- Closes the five pin chambers of a lock cylinder and keeps their springs in.
- Datum: z from the lock's cover toward the outside of the door, along the cylinder.
- Cylinder body: 26.80 across from z 0 to 25.5, then 26.95 up to z 47.5, where a 28.575 flange begins.
- The open chambers, 3 mm across, lie between z 27.9 and 46.9.
- The body, not this part, must seat on the cover.
- The door's hole is 30 across.
- Light spring pressure from inside; damp is possible at the outer end.
- It is never taken off in service. 60,000 a year.

A plain tube covers all five chambers at once, so no chamber needs its own stopper. Brass C260 tube is bored and parted off, then chromed against damp.

The bore is 26.90. It slips over the first 25.5 of the body and then grips the 26.95 seat with 0.05 of interference, right where the chambers are. The pressing stroke is therefore only 22 long, and no screw or glue is needed.

The leading end has a 60° lead-in, 0.3 wide on the radius, so that it climbs onto the seat without shaving it.

The outside is 28.575, flush with the flange and 0.7 clear all round in the door's hole. That leaves a wall of 0.84, ample for the springs.

At 47.4 long it meets the flange and stops 0.1 short of the cover, so the body seats first.

CAD program (FreeCAD, mm):

```python
"""Outer sleeve."""

import math

import FreeCAD as App
import Part
from FreeCAD import Vector

SLIP = 0.1
GAP = 0.3
CYLINDER_D = 28.575
OUTER_L = 50
FLANGE_T = 2.5
SLEEVE_BORE = 26.9


def sleeve_length(length):
    return length - FLANGE_T - SLIP


length = sleeve_length(OUTER_L)

shell = Part.makeCylinder(CYLINDER_D / 2, length)
bore = Part.makeCylinder(SLEEVE_BORE / 2, length + 2, Vector(0, 0, -1))

# 60 degree countersink at the top end
sink_r = SLEEVE_BORE / 2 + GAP
sink_h = sink_r / math.tan(math.radians(60 / 2))
sink = Part.makeCone(0, sink_r, sink_h, Vector(0, 0, length - sink_h))

result = shell.cut(bore).cut(sink)
Part.show(result)
```
